- One of three clamps that hold a resolver's stator in a motor's end shield, once it has been turned to its angle. 9,000 a year.
- Radii are from the motor's axis, heights from the shield's ledge.
- Resolver: rim at R18.4; behind it a groove 2 mm wide with its floor at R17.15. The flank to press on is level with the ledge.
- Shield: ledge from R22.2 outward to a wall at R25; M2 thread at R20.6, in a floor 0.5 mm below the ledge.
- Cover: its lip comes down to 0.4 mm above the ledge, with R23.7 inside.
- The clamp is lowered past the resolver's rim, then pushed inward into the groove.
- Vibration, up to 125 °C; no other load than its screw's.

The screw stands between two faces of equal height, so a flat strap that bridges them is enough. It presses on the groove's flank at one end and the ledge at the other, and never touches the floor under the screw.

It reaches from R17.4 to R23.2. That gives about 1 mm of bearing at each end, 0.25 mm to the groove's floor and room inside the cover's lip. Moved out by 1.1 mm it clears the resolver's rim and still fits inside the wall, so it can be lowered and slid in.

Hard 301 strip, 1.2 mm thick, keeps its spring under the screw and enters the 2 mm groove easily. It is pierced and blanked in one tool, then tumbled. The strap is 7 mm wide, with 1 mm corners and a 2.2 mm hole.

The part in FreeCAD (millimetres):

```python
"""Resolver clamp."""

import FreeCAD as App
import Part
from FreeCAD import Vector

CLEARANCE = {2: 2.2, 2.5: 2.7, 3: 3.4}
CLAMP_SCREW = 2
CLAMP_SCREW_R = 20.6
CLAMP_FROM, CLAMP_TO, CLAMP_WIDTH, CLAMP_THICK, CLAMP_CORNER_R = 17.4, 23.2, 7, 1.2, 1

# About the clamp's screw; the tongue points to -x.
tongue, heel, half = CLAMP_FROM - CLAMP_SCREW_R, CLAMP_TO - CLAMP_SCREW_R, CLAMP_WIDTH / 2

clamp = Part.makeBox(heel - tongue, CLAMP_WIDTH, CLAMP_THICK, Vector(tongue, -half, 0))
corners = [e for e in clamp.Edges if e.BoundBox.ZLength > CLAMP_THICK / 2]
clamp = clamp.makeFillet(CLAMP_CORNER_R, corners)
hole = Part.makeCylinder(CLEARANCE[CLAMP_SCREW] / 2, CLAMP_THICK + 2, Vector(0, 0, -1))

result = clamp.cut(hole)
Part.show(result)
```
